- A stabilised camera mount hangs from this plate on four rubber dampers, under a multirotor's frame.
- Datum: middle of the damper pattern; the aircraft's tail is toward +y. All in mm.
- Dampers at (±26, ±25). Each buttons through the plate with a neck 6.5 across and a groove 1.5 long; its head is 9 across.
- The frame above is flat and has clearance for the heads. Its M3 fixings are at (±42, 31.5) and (0, −28).
- A flat lead comes down behind the plate; stay in front of y = 43.
- The mount's moving half hangs 7 below.
- Hanging mass: about 0.25 kg, so 0.6 N on each damper at rest, more in a landing.
- Every gram counts in flight.
- Outdoors, dry. 100 a year.

The damper's groove sets the thickness: 1.52 mm sheet fills it, so the rubber neither rattles nor gets pinched. Aluminium 5052 at that gauge is ample for 0.6 N per damper. The part is flat and laser-cut, with no bends, then tumbled so that the hole edges do not cut the rubber, and anodised.

The four damper holes are 6.5 mm, the size of the neck. They sit in a frame 67 × 65 mm with rounded corners, which leaves about 4 mm outside each hole.

The two rear fixings lie outside that frame. A cross-bar 96 mm long and 13 mm wide reaches them and ends at y = 36.5, clear of the flat lead. The front fixing falls inside the frame's front strip.

A 44 × 34 mm opening in the middle carries no load path and saves 6 g.

The part in CadQuery (millimetres):

```python
"""Upper damper plate. Drawn from the aircraft's origin: the middle of the damper pattern lies at (0, -87)."""

import cadquery as cq

M3_CLEAR = 3.2
GIMBAL_STANDOFFS, GIMBAL_BOLT = [(-42, -55.5), (42, -55.5)], (0, -115)
GIMBAL_HOLES = GIMBAL_STANDOFFS + [GIMBAL_BOLT]
THIN = 1.52
DAMPER_X, DAMPER_YS = 26, (-112, -62)
DAMPER_NECK = 6.5
DAMPER_EAR = 7.5
DAMPERS = [(x, y) for y in DAMPER_YS for x in (-DAMPER_X, DAMPER_X)]


def rounded_plate(width, height, radius):
    return (
        cq.Workplane("XY", origin=(0, sum(DAMPER_YS) / 2, 0))
        .rect(width, height)
        .extrude(THIN)
        .edges("|Z")
        .fillet(radius)
    )


damper_plate_blank = rounded_plate(
    2 * (DAMPER_X + DAMPER_EAR), DAMPER_YS[1] - DAMPER_YS[0] + 2 * DAMPER_EAR, DAMPER_EAR
)

plate = (
    cq.Workplane("XY", origin=(0, GIMBAL_STANDOFFS[0][1] - 1.5, 0))
    .slot2D(2 * GIMBAL_STANDOFFS[1][0] + 12, 13)
    .extrude(THIN)
    .union(damper_plate_blank)
    .cut(rounded_plate(44, 34, 6))
    .faces(">Z")
    .workplane(origin=(0, 0, THIN))
    .pushPoints(DAMPERS)
    .hole(DAMPER_NECK)
    .faces(">Z")
    .workplane(origin=(0, 0, THIN))
    .pushPoints(GIMBAL_HOLES)
    .hole(M3_CLEAR)
)

result = plate
```
